A moulded nylon propeller blade needs a strong core in its root, where it hangs on a 10 mm steel pivot. The blade pulls outward on the pivot with 2.5 kN at full speed, and plastic alone would wear and creep there.

Datum is the pivot's axis, with x toward the tip. The root is 9 mm thick and 28 mm wide. Its ends are round, of 14 mm radius, one about the pivot and the other reaching x 26. The hole through it is 10.2 mm. The core lies at mid-thickness, and nylon must cover it all round except in the hole. In the mould, 2.5 mm pins press on both faces at x 7.5, y ±3, so leave the core solid there.

The nylon must not be able to slip off the core. 6,000 a year; it sees spray at the hole.

A flat plate is enough, since the pull lies in its plane. It is laser cut from 3 mm 6061-T6 and anodised against spray, with no bending or machining.

The outline follows the root 2.5 mm inside its edge, so it is 23 mm wide and runs from x -11.5 to 23.5. The 10.2 mm hole matches the root's, so metal bears on the pivot. Beside the hole 12.8 mm of width is left. If the plate took the whole pull, that section would see 2,500 / (12.8 x 3) = 65 MPa. Behind the hole, where the pivot presses, 6.4 mm remains.

Three 3.5 mm holes, at x 11.5, y ±5.5 and at x 18, fill with nylon and lock the two together. Nylon wrapped round the plate's inner end shares the pull with these keys. The holes stay clear of the spots where the mould's pins press.

The model, in build123d:

```python
"""Blade tang. It is moulded into the root, which keys through its holes; together they bear 2.5 kN at full thrust."""

from build123d import *

BUSH_D = 10
BLADE_ROOT_W = 28
BLADE_ROOT_L = 26
BLADE_HOLE = BUSH_D + 0.2
TANG_T = 3
TANG_COVER = 2.5
TANG_KEY_D = 3.5
TANG_KEYS = [(11.5, -5.5), (11.5, 5.5), (18, 0)]
CUT = Mode.SUBTRACT


def blade_root(inset=0):
    with BuildSketch() as plan:
        with Locations(((BLADE_ROOT_L - BLADE_ROOT_W / 2) / 2, 0)):
            SlotOverall(BLADE_ROOT_L + BLADE_ROOT_W / 2 - 2 * inset, BLADE_ROOT_W - 2 * inset)
    return plan.sketch


def tang_outline():
    with BuildSketch() as plan:
        add(blade_root(TANG_COVER))
        Circle(BLADE_HOLE / 2, mode=CUT)
        with Locations(*TANG_KEYS):
            Circle(TANG_KEY_D / 2, mode=CUT)
    return plan.sketch


with BuildPart() as p:
    extrude(tang_outline(), TANG_T / 2, both=True)

result = p.part
```
